This piece turns with a recorder's capstan and drives a loose pinion through a felt ring, so that the pinion can slip at the tape's end. Taking the pinion's upper face as zero, the felt lies from 0 to 0.5 mm with a 3.4 mm bore; the pinion's own 3.4 mm bore, from -0.8 to 0 mm, must be guided, and a lower sleeve of 3.2 mm diameter on the same shaft ends at -1.4 mm. The hardened shaft measures 2.02 mm up to +1.2 mm, a spring pushes the pinion up with 3.6 N, and the felt must pass at least 3 mN m at a friction of 0.3. A fixed floor surrounds it, with an opening of 11 mm from +0.2 to +0.7 mm and of 8.6 mm from there to +1.7 mm; 100,000 pieces are needed each year.

Friction sets the diameter. A 7.6 mm face on a felt with a 3.4 mm bore has an effective radius of 2.9 mm, and 3.6 x 0.3 x 2.9 = 3.1 mN m. It clears the opening by 0.5 mm all round.

The disc is 0.7 mm thick and ends level with the shaft's seat. Below it a 3.2 mm sleeve passes through felt and pinion, and guides the pinion with 0.2 mm of play. The sleeve butts on the lower one at -1.4 mm. That stop sets the spring's length, whatever force the press uses.

The bore is 2.00 mm for a press fit on 2.02 mm, held over the full 2.6 mm length; the thin disc alone would tilt. Free-cutting brass suits this. Face, sleeve and bore are turned and reamed in one chucking, so the face runs square to the shaft and presses the felt evenly.

The part in CadQuery (millimetres):

```python
"""Pinion disc. The pinion's upper face, the brief's zero, lies at z = 23.8."""

import cadquery as cq

CAPSTAN_D = 2
PLAY_Z = (22.2, 23.8)  # the pinion's upper teeth, with the felt on top of them
PINION_FELT = 0.5
SLEEVE_D = 3.2
SLEEVE_JOINT = 22.4
DISC_D = 7.6
DISC_Z = (PLAY_Z[1] + PINION_FELT, 25)

result = (
    cq.Workplane("XY", origin=(0, 0, DISC_Z[0]))
    .circle(DISC_D / 2)
    .extrude(DISC_Z[1] - DISC_Z[0])
    .faces("<Z")
    .workplane()
    .circle(SLEEVE_D / 2)
    .extrude(DISC_Z[0] - SLEEVE_JOINT)
    .faces(">Z")
    .workplane()
    .hole(CAPSTAN_D)
)
```
